The part is the body-side half of a toy robot's right arm. The arm turns on the torso by hand, stays at any angle, and stops at both ends of its travel.

Datum: the shoulder axis, x to the tail, y up; depths from the seam with the outer half, towards the body.

- Torso: a flat boss 22 mm across at depth 12.5, with a post 4.8 mm thick and 2.8 mm high. A lug on the boss points straight up. It is 30° wide, 1.6 mm high, and lies between 6.8 and 10.2 mm radius.
- On the post go a rubber ring of 5 × 1.5 mm, to be squeezed to 1.2 mm, and a 9 mm washer.
- Travel: 25° down and 65° up.
- Outer half: 4.4 mm screw posts at the elbow (−21.4, −24.7), ending 1.9 mm short of the seam, and at the wrist (−40, −22.3), reaching depth 7.1. Screws are 2.3 × 8 mm.
- The hand between the halves reaches depth 7. It is 16 mm across at the wrist, about which its lower claw swings 30°. A 2.6 mm hole in it at (−34.9, −22.8) takes a key peg on this half, which stops it turning.

Friction must hold 12.5 mN m. Children will also pull the arms apart sideways. 60,000 a year.

The post is 2.8 mm high and the squeezed ring takes 1.2 mm, so the wall at the shoulder has to be 1.6 mm. I use that wall for the shell, in injection moulded ABS. The wrist's boss is thicker, up to 3.4 mm round its screw well, and may sink a little.

The post runs in a 5.05 mm hole. A recess of 9.5 mm behind it holds ring and washer.

The lug needs an arc groove: 90° of travel, 30° of lug and a little play make about 121°. It is 2 mm deep, so it cuts right through the wall and weakens it just where a child's sideways pull arrives. A ring 12.4 mm across and 4.5 mm high therefore surrounds the washer. Six ribs of 1.1 mm tie it to the rim of the shoulder, all of them in the sector that the groove leaves free.

At elbow and wrist, 7.2 mm tubes meet the outer half's posts. Their screw heads sit in 4.8 mm wells on the body side, out of sight. The elbow's sinks right in. The wrist's well is only 1.8 mm deep, so its 1.9 mm head stands 0.1 mm proud, still clear of the body. The cheek at depth 7.1 leaves the hand 0.1 mm.

The model, in CadQuery:

```python
"""Right arm inner. The shoulder axis, the brief's datum, is at x = -7, y = 149 here; z is the depth from the seam."""

import math
import cadquery as cq

WALL, EDGE_R, DRAFT, PIN_DRAFT = 1.6, 0.8, 1.0, 0.6
GROOVE, GROOVE_DEEP = 0.7, 0.5  # panel lines
SNUG = 0.1
PLAY = 0.25
RIB_T = 1.1
BEYOND = 40  # a height that is outside every half shell
SCREW_HOLE, WELL_D = 2.5, 4.8
POST_D, POST_L, TUBE_D, SPIGOT = 4.4, 8.5, 7.2, 1.0
PIVOT_D = 4.8
WASHER_D = 9
LUG_SPAN = 30  # degrees that each stop lug takes up
SHOULDER, ELBOW, WRIST = (-7, 149), (-28.4, 124.3), (-47, 126.7)
ARM_OUT = 41.5
SHOULDER_RANGE = (-25, 65)
SHOULDER_FACE = 29
SHOULDER_STOP_R = (6.8, 10.2)
SHOULDER_R, ARM_W, UPPER_ARM_W, ELBOW_R, ELBOW_W, ELBOW_BOSS_R, ELBOW_SEAT = 15.2, 9.5, 8, 11.4, 8.4, 8, 10.4
SHOULDER_HUB_D, SHOULDER_HUB_H = 12.4, 4.5  # the ring round the pivot's washer
SHOULDER_RIBS, SHOULDER_RIB_AT, SHOULDER_RIB_PITCH = 6, 180, 44  # from that ring to the drum, between the ends of the stop groove
SHOULDER_LUGS, SHOULDER_NICKS = [(178, 7), (205, 3.4)], (155, 118)  # the way each points, and a lug's width
UPPER_ARM = [(-15, 155.2), (-35.5, 134), (-22, 119), (-3, 143.8)]
BICEPS = [([(-32.8, 134.6), (-26.6, 141)], 5, 7), ([(-26, 141.6), (-23.4, 144.4)], 4.2, 6.4)]  # line, width, half width across
BICEPS_STUD = [(-25.6, 136.2, 0.4), (-20.4, 139.6, 0.4), (-23.6, 140.2, 0.4)]
FOREARM = [(-24, 113.6, -24, 134, 7.6, 0.16), (-31, 113.2, -31, 135.4, 8.5, 0.14), (-38, 113.8, -37, 136.8, 8.9, 0.12), (-45.6, 113.8, -44, 138, 8.9, 0.1)]
FOREARM_LINE, ELBOW_NICKS = [(-45, 114.6), (-39.6, 119), (-34.6, 116.4), (-32.4, 115.2)], (262, 287)
CUP = [(-44.6, 144, 1.5), (-47.6, 134, 6), (-49.8, 121, 10), (-53.4, 112, 1.5), (-50, 110.4, 3), (-38, 117), (-35.6, 134)]
CUFF_SLOT = [(-60, 150), (-44, 150), (-44, 141.6), (-42.2, 138.6), (-42.2, 105), (-60, 105)]
CUP_W = 9.3
WRIST_R = 6
WRIST_SEAT = 10.5
HAND_R = 8
HAND_W = 7
HAND_KEY, HAND_KEY_D = (-41.9, 126.2), 2.5


def polar(centre, radius, angle):
    return centre[0] + radius * math.cos(math.radians(angle)), centre[1] + radius * math.sin(math.radians(angle))


def slope(angle):
    return math.tan(math.radians(angle))


def corners(shape, z, depth, least=0.0):
    """The outline's corners at height z, each edge moved in by depth: where each rounding starts, the sharp corner, and where it ends.
    Radii up to least are left off."""
    points = [cq.Vector(*c[:2], z) for c in shape]
    hand = math.copysign(1, sum(a.x * b.y - b.x * a.y for a, b in zip(points, points[1:] + points[:1])))
    ways = [(b - a).normalized() for a, b in zip(points, points[1:] + points[:1])]
    turns = [ways[k - 1].cross(way).z * hand for k, way in enumerate(ways)]
    moved = [p + (ways[k] - ways[k - 1]) * (depth / turns[k]) for k, p in enumerate(points)]
    lengths = [(b - a).Length for a, b in zip(moved, moved[1:] + moved[:1])]
    result = []
    for k, p in enumerate(moved):
        radius, half = shape[k][2] if len(shape[k]) > 2 else EDGE_R, ways[k - 1].getAngle(ways[k]) / 2
        radius = max(radius - math.copysign(1, turns[k]) * depth, min(radius, 0.25)) if radius > least else 0
        reach = min(radius * math.tan(half), 0.48 * lengths[k - 1], 0.48 * lengths[k])
        result.append((p - ways[k - 1] * reach, p, p + ways[k] * reach, half))
    return result


def arc(a, p, b, half):
    """The rounding of one corner."""
    return cq.Edge.makeThreePointArc(a, p + (a + b - p * 2).normalized() * ((a - p).Length * math.tan(half / 2)), b)


def outline(ring):
    edges = []
    for (a, p, b, half), following in zip(ring, ring[1:] + ring[:1]):
        if a != b:
            edges.append(arc(a, p, b, half))
        edges.append(cq.Edge.makeLine(b, following[0]))
    return cq.Wire.assembleEdges(edges)


def band(lower, upper):
    """The faces between two rings of corners."""
    faces = []
    for k, (a, p, b, half) in enumerate(lower):
        following = (k + 1) % len(lower)
        side = [b, lower[following][0], upper[following][0], upper[k][2]]
        faces.append(cq.Face.makeFromWires(cq.Wire.makePolygon(side, close=True)))
        if a != b:
            centres = [q + (u + v - q * 2).normalized() * ((u - q).Length / math.sin(half)) for u, q, v, _ in (lower[k], upper[k])]
            if math.hypot(centres[0].x - centres[1].x, centres[0].y - centres[1].y) < 1e-7:
                section = cq.Wire.makePolygon([centres[0], a, upper[k][0], centres[1]], close=True)
                axis = (p - a).cross(b - p).normalized()
                wedge = cq.Solid.revolve(section, [], 2 * math.degrees(half), centres[0], centres[0] + axis)
                faces += [f for f in wedge.Faces() if f.geomType() in ("CONE", "CYLINDER")]
            else:
                faces.append(cq.Face.makeRuledSurface(arc(a, p, b, half), arc(*upper[k])))
    return faces


def stacked(rings):
    """The solid with straight sides from each ring of corners to the next."""
    faces = [face for lower, upper in zip(rings, rings[1:]) for face in band(lower, upper)]
    caps = [cq.Face.makeFromWires(outline(ring)) for ring in (rings[0], rings[-1])]
    return cq.Solid.makeSolid(cq.Shell.makeShell(faces + caps))


def rounding(knee, flush, top, steps=10):
    """The solid that rounds over from the knee to the top; flush is the sharp edge that it takes off."""
    wires = []
    for i in range(steps + 1):
        s, c = math.sin(math.pi / 2 * i / steps), math.cos(math.pi / 2 * i / steps)
        ring = []
        for low, edge, high in zip(knee, flush, top):
            a, p, b = (u * (1 - s) + v * (s + c - 1) + w * (1 - c) for u, v, w in zip(low[:3], edge[:3], high[:3]))
            ring.append((a, p, b, low[3]))
        wires.append(outline(ring))
    return cq.Solid.makeLoft(wires)


def pad(shape, high, bevel=None, wall=0.0, base=0.0, draft=DRAFT, rounded=False):
    """The outline raised from base to high with draft.
    bevel: (across, down) at the top edge; wall gives the room inside it."""

    def ring(z, extra=0.0):
        return corners(shape, z, wall + abs(z - base) * slope(draft) + extra, wall + 0.3 if wall > 0 else 0)

    foot, flush = ring(base), ring(high - wall)
    if bevel is None:
        return stacked([foot, flush])
    if rounded:
        knee, top = ring(high - bevel[1]), ring(high - wall, bevel[0] - wall)
        return stacked([foot, knee]).fuse(rounding(knee, flush, top), tol=1e-5)
    lean = math.atan2(*bevel)
    knee = ring(high - bevel[1] - wall * math.tan(lean / 2))
    top = ring(high - wall, max(bevel[0] + wall * (math.tan(math.pi / 4 - lean / 2) - 1), 0))
    return stacked([foot, knee, top])


def limb(rows, wall=0.0):
    """A flowing half body through rows (x, y of one edge, x, y of the other, half width, roundness 0 to 0.3); wall gives the room inside it."""
    sections, last = [], len(rows) - 1
    for k, (xa, ya, xb, yb, high, roundness) in enumerate(rows):
        before, after = rows[max(k - 1, 0)], rows[min(k + 1, last)]
        a, b = cq.Vector(xa, ya), cq.Vector(xb, yb)
        run_a, run_b = cq.Vector(after[0] - before[0], after[1] - before[1]), cq.Vector(after[2] - before[2], after[3] - before[3])
        across = (b - a).normalized()
        along = cq.Vector(across.y, -across.x)
        along = along * math.copysign(1, along.dot(run_a + run_b))
        inward = (k == 0) - (k == last)
        a, b = [p + (run * inward + across * (way * run.Length)) * (wall / run.dot(along)) for p, run, way in ((a, run_a, 1), (b, run_b, -1))]
        rise = (after[4] - before[4]) * 2 / (run_a + run_b).dot(along)
        up = (cq.Vector(0, 0, 1) + along * (inward * slope(3 * DRAFT))) * ((high + inward * wall * rise - wall * math.hypot(1, rise)) * 16 / 15)
        lean, crown = across * (up.z * slope(2 * DRAFT)), (b - a) * roundness
        curve = cq.Edge.makeBezier([a, a + up + lean, a + up + crown + lean, b + up - crown - lean, b + up - lean, b])
        sections.append(cq.Wire.assembleEdges([curve, cq.Edge.makeLine(b, a)]))
    return cq.Solid.makeLoft(sections)


def turned(at, profile):
    """A profile of (radius, z) turned about z."""
    return cq.Workplane("XZ").polyline(profile).close().revolve(360, (0, 0, 0), (0, 1, 0)).translate((*at, 0)).val()


def drum(at, radius, high, bevel=0.5, wall=0.0, base=0.0):
    """A round boss with draft and a bevel; wall gives the room inside it."""
    top, knee, shoulder = high - wall, high - bevel - 0.4 * wall, radius - wall - (high - base) * slope(DRAFT)
    edge = [(shoulder, knee), (shoulder - (top - knee), top)] if top > knee + 0.1 else [(shoulder, top)]
    return turned(at, [(0, base), (radius - wall, base), *edge, (0, top)])


def peg(at, d, tip, root, lead=0.0):
    """A post, or a core pin, of diameter d at its tip, with draft towards its root and a lead-in at the tip."""
    way, wide = math.copysign(1, root - tip), d / 2 + abs(root - tip) * slope(PIN_DRAFT)
    return turned(at, [(0, tip), *([(d / 2 - lead, tip), (d / 2, tip + way * lead)] if lead else [(d / 2, tip)]), (wide, root), (0, root)])


def bore(at, d, low, high):
    return cq.Workplane("XY", origin=(*at, low)).circle(d / 2).extrude(high - low).val()


def sharp(shape):
    return [(*c[:2], 0) for c in shape]


def rib(shape, tip, root):
    """A rib, or a blade of the mould, with the given outline at its tip and draft towards its root."""
    return pad(shape, root, base=tip, draft=-PIN_DRAFT)


def stroke(path, width=GROOVE):
    """The outline of a band along a line."""
    points = [cq.Vector(*p) for p in path]
    ways = [(b - a).normalized() for a, b in zip(points, points[1:])]
    sides = [cq.Vector(-(u + v).y, (u + v).x) * (width / 2 / (1 + u.dot(v))) for u, v in zip(ways[:1] + ways, ways + ways[-1:])]
    return [(p.x, p.y, 0) for p in [*(p + s for p, s in zip(points, sides)), *(p - s for p, s in zip(points[::-1], sides[::-1]))]]


def sunk(shapes, skin, deep=GROOVE_DEEP, low=1.0):
    """Recesses that follow a curved skin."""
    floor = skin.translate(cq.Vector(0, 0, -deep))
    prisms = [cq.Workplane("XY", origin=(0, 0, low)).polyline([c[:2] for c in shape]).close().extrude(BEYOND - low).val() for shape in shapes]
    return [s for prism in prisms for s in prism.cut(floor).Solids()]


def sector(at, inner, outer, start, end, low, high):
    """Part of a ring, from one angle to another."""
    section = cq.Workplane("XZ").polyline([(inner, low), (outer, low), (outer, high), (inner, high)]).close()
    return section.revolve(end - start, (0, 0, 0), (0, 1, 0)).rotate((0, 0, 0), (0, 0, 1), start).translate((*at, 0)).val()


def seam_level(high):
    """Height over the seam at which a screw post ends, under a wall of that height."""
    return high - POST_L


def well(at, high):
    """The tube that takes the other half's post as a spigot, and its recess for the screw."""
    tip, fit, mouth = -seam_level(high), POST_D / 2 + 0.07, POST_D / 2 + 0.3
    socket = turned(at, [(0, tip - SPIGOT - 1), (mouth, tip - SPIGOT - 1), (mouth, tip - SPIGOT), (fit, tip - SPIGOT + 0.3), (fit, tip), (0, tip)])
    return peg(at, TUBE_D, tip - SPIGOT, BEYOND), [socket, bore(at, SCREW_HOLE, tip - 0.5, tip + WALL + 0.5), peg(at, WELL_D, tip + WALL, BEYOND + 5)]


def relieved(skin, raised, lowered):
    """A skin with its raised and its sunk detail."""
    return skin.fuse(*raised).clean().cut(*lowered).clean()


def hollowed(skin, room, columns):
    """A half shell: its skin less its room, with the columns left standing in the room and running on past the seam."""
    below = cq.Workplane("XY").box(400, 400, BEYOND, centered=(True, True, False)).translate((0, 0, -BEYOND)).val()
    shell = skin.cut(room.cut(*columns))
    for column in columns:
        if column.BoundingBox().zmin < -0.01:
            shell = shell.fuse(column.intersect(below))
    return shell.clean()


def stop_groove(at, radii, start, end, low, high):
    """An arc groove in which a stop lug runs from start to end."""
    return sector(at, radii[0] - PLAY, radii[1] + PLAY, start - LUG_SPAN / 2 - 0.3, end + LUG_SPAN / 2 + 0.3, low, high)


def arm_form(wall=0.0):
    solids = [drum(SHOULDER, SHOULDER_R, ARM_OUT - SHOULDER_FACE, 2.2, wall), pad(UPPER_ARM, UPPER_ARM_W, (2.4, 2.4), wall),
              drum(ELBOW, ELBOW_R, ELBOW_W, 3.4, wall), drum(ELBOW, ELBOW_BOSS_R, ELBOW_SEAT, 0.3, wall), limb(FOREARM, wall), pad(CUP, CUP_W, (2, 2), wall, rounded=True)]
    if not wall:
        solids.append(drum(WRIST, WRIST_R, WRIST_SEAT))
    return solids[0].fuse(*solids[1:])


def arm_skin():
    """With lugs and nicks round the shoulder, the biceps' blocks, a line on the forearm and nicks under the elbow."""
    skin, radial = arm_form(), lambda angle, start, end: [polar(SHOULDER, SHOULDER_R + r, angle) for r in (start, end)]
    raised = [pad(stroke(radial(angle, -2.2, 0.9), width), 6.6, (0.6, 0.6)) for angle, width in SHOULDER_LUGS]
    raised += [*(pad(stroke(path, width), high, (0.8, 0.8)) for path, width, high in BICEPS), pad(BICEPS_STUD, UPPER_ARM_W + 0.8, (0.4, 0.4), base=5)]
    lowered = [rib(stroke(radial(angle, -0.6, 2)), -1, 14) for angle in SHOULDER_NICKS] + sunk([stroke(FOREARM_LINE)], skin, low=5)
    lowered += [rib(stroke([polar(ELBOW, ELBOW_R + r, angle) for r in (-0.6, 2)]), -1, 14) for angle in ELBOW_NICKS]
    return relieved(skin, raised, lowered)


def shoulder_hub(floor):
    """The ring and the ribs that stiffen the inner half's wall round the pivot"""
    tip, ends = floor - SHOULDER_HUB_H, [polar(SHOULDER, SHOULDER_R - WALL / 2, SHOULDER_RIB_AT + SHOULDER_RIB_PITCH * k) for k in range(SHOULDER_RIBS)]
    return [peg(SHOULDER, SHOULDER_HUB_D, tip, BEYOND), *(rib(stroke([SHOULDER, end], RIB_T), tip, BEYOND) for end in ends)]


def arm_half():
    column, holes = well(ELBOW, ELBOW_SEAT)
    cheek, floor = HAND_W + SNUG, ARM_OUT - SHOULDER_FACE - WALL
    arm = hollowed(arm_skin(), arm_form(WALL), [column, *shoulder_hub(floor)])
    arm = arm.cut(rib(sharp(CUFF_SLOT), cheek, -1), peg(WRIST, 2 * (HAND_R + SNUG), cheek, -1))  # the hand, and the lower claw's sweep
    # the wrist's screw, the shoulder's bearing, the recess for its ring and washer, and its stop
    arm = arm.fuse(peg(HAND_KEY, HAND_KEY_D, HAND_W - 1.4, ARM_W - 1, 0.3), peg(WRIST, TUBE_D, cheek, ELBOW_SEAT - 0.5))
    holes += [bore(WRIST, SCREW_HOLE, 0, 15), bore(WRIST, WELL_D, cheek + WALL, 15), bore(SHOULDER, PIVOT_D + PLAY, 5, 15), peg(SHOULDER, WASHER_D + 0.5, floor, 0)]
    holes.append(stop_groove(SHOULDER, SHOULDER_STOP_R, 90 + SHOULDER_RANGE[0], 90 + SHOULDER_RANGE[1], ARM_OUT - SHOULDER_FACE - 2, 15))
    return arm.cut(*holes).clean()


result = cq.Workplane(obj=arm_half())
```
